When a quadcopter lands or noses in, the front edge of its 2.5 mm laminate floor plate hits first, and this piece protects it. Two M3 button heads, 5.7 mm across and 1.65 mm high, sit under the plate 14 mm either side of the centre line; take the line through them as datum. The plate's front edge is 3.8 mm ahead of it and straight for 9 mm each side. Two 3.2 mm holes are free for fixing, 1.5 mm behind the datum and 7.5 mm off the centre line. Elsewhere the frame stands on heads of the same 1.65 mm height and should sit level. Above the plate, camera cage walls begin 11 mm off the centre line. The guard bears part of the aircraft's 10 N standing, plus knocks and grit. It wears out, so it should change without tools. 3,000 a year, before spares.

A wearing part that must absorb knocks and come off by hand suits TPU, moulded in one piece with its own fixings.

Two 3.2 mm studs pass through the plate and end in barbs 4 mm across, tapering to 2.4 mm. They squeeze through the holes and spring out above. The barbs are soft enough to strip out of the mould without slides.

The sole is 1.65 mm thick, equal to the screw heads, so the frame stands level. Holes of 6 mm leave the two heads bearing on the plate itself; if they clamped the TPU, it would creep and the screws would loosen.

In front, a lip 15 mm wide rises past the plate's edge and ends 1 mm above its top, so a blow near the centre lands on TPU before the laminate. It stays clear of the cage walls on both sides. Its upper front edge is bevelled by 1 mm.

The part in build123d (millimetres):

```python
"""Lip guard. Skid under the nose, on two barbed studs; it carries none of the cage screws' load.

The nose is -x, and the datum line through the two screw heads is at x = -91. Heights are measured from the underside of the sole.
"""

from build123d import *

BOTTOM_T = 2.5
BUTTON_HEAD_H = 1.65  # ISO 7380 M3; the frame stands on these heads and on the lip guard
DECK = BUTTON_HEAD_H + BOTTOM_T
OUTSIDE_R = 0.6
DRAFT = 1
ABOVE, BELOW = (Align.CENTER, Align.CENTER, Align.MIN), (Align.CENTER, Align.CENTER, Align.MAX)
CAGE_W = 14
CAGE_FOOT_X = -91
STUD_AT, STUD_D = (-89.5, 7.5), 3.2  # the lip guard buttons into the bottom plate
GUARD_EDGE = [(-97.4, 8), (-98.2, 11), (-94.8, 18.6), (-85.3, 20.7), (-82.6, 16.3), (-82.6, 9), (-86, 5)]
GUARD_LIP, GUARD_LIP_TOP, GUARD_BEVEL = [(-97.3, 7.5), (-95, 7.5)], 1, 1  # covers the edge of the plate
GUARD_HOLE = 6  # the heads of the cage screws lie in it, and bear on the plate
BARB_D, BARB_TIP, BARB_H = 4, 2.4, 1.8


def whole(half):
    """A symmetric outline from its one half."""
    return [*half, *[(x, -y) for x, y in reversed(half) if y]]


def pair(x, y):
    return [(x, -y), (x, y)]


def shape(points, plane=Plane.XY, convex=0, concave=0, special=None):
    """A polygon on a plane, with radii at its convex and concave corners; special: {corner: radius}."""
    ring = list(zip(points, points[1:] + points[:1]))
    if sum(a[0] * b[1] - a[1] * b[0] for a, b in ring) < 0:
        points = points[::-1]
    radii = []
    for a, b, c in zip(points[-1:] + points, points, points[1:] + points[:1]):
        turn = (b[0] - a[0]) * (c[1] - b[1]) - (b[1] - a[1]) * (c[0] - b[0])
        radii.append((special or {}).get(b, convex if turn > 0 else concave) if abs(turn) > 1e-6 else 0)
    with BuildSketch(plane) as sketch:
        with BuildLine():
            FilletPolyline(*points, radius=radii, close=True) if any(radii) else Polyline(*points, close=True)
        make_face()
    return sketch.sketch


CAGE_FEET = pair(CAGE_FOOT_X, CAGE_W)

with BuildPart() as guard:
    extrude(shape(whole(GUARD_EDGE), convex=OUTSIDE_R), BUTTON_HEAD_H)
    extrude(shape(whole(GUARD_LIP), Plane.XY.offset(BUTTON_HEAD_H)), BOTTOM_T + GUARD_LIP_TOP, taper=DRAFT)
    chamfer(guard.edges().group_by(Axis.Z)[-1].sort_by(Axis.X)[0], GUARD_BEVEL)
    with Locations(*CAGE_FEET):
        Hole(GUARD_HOLE / 2)
    with Locations(*[(x, y, DECK) for x, y in pair(*STUD_AT)]):
        Cylinder(STUD_D / 2, BOTTOM_T, align=BELOW)
        Cone(BARB_D / 2, BARB_TIP / 2, BARB_H, align=ABOVE)

result = guard.part
```
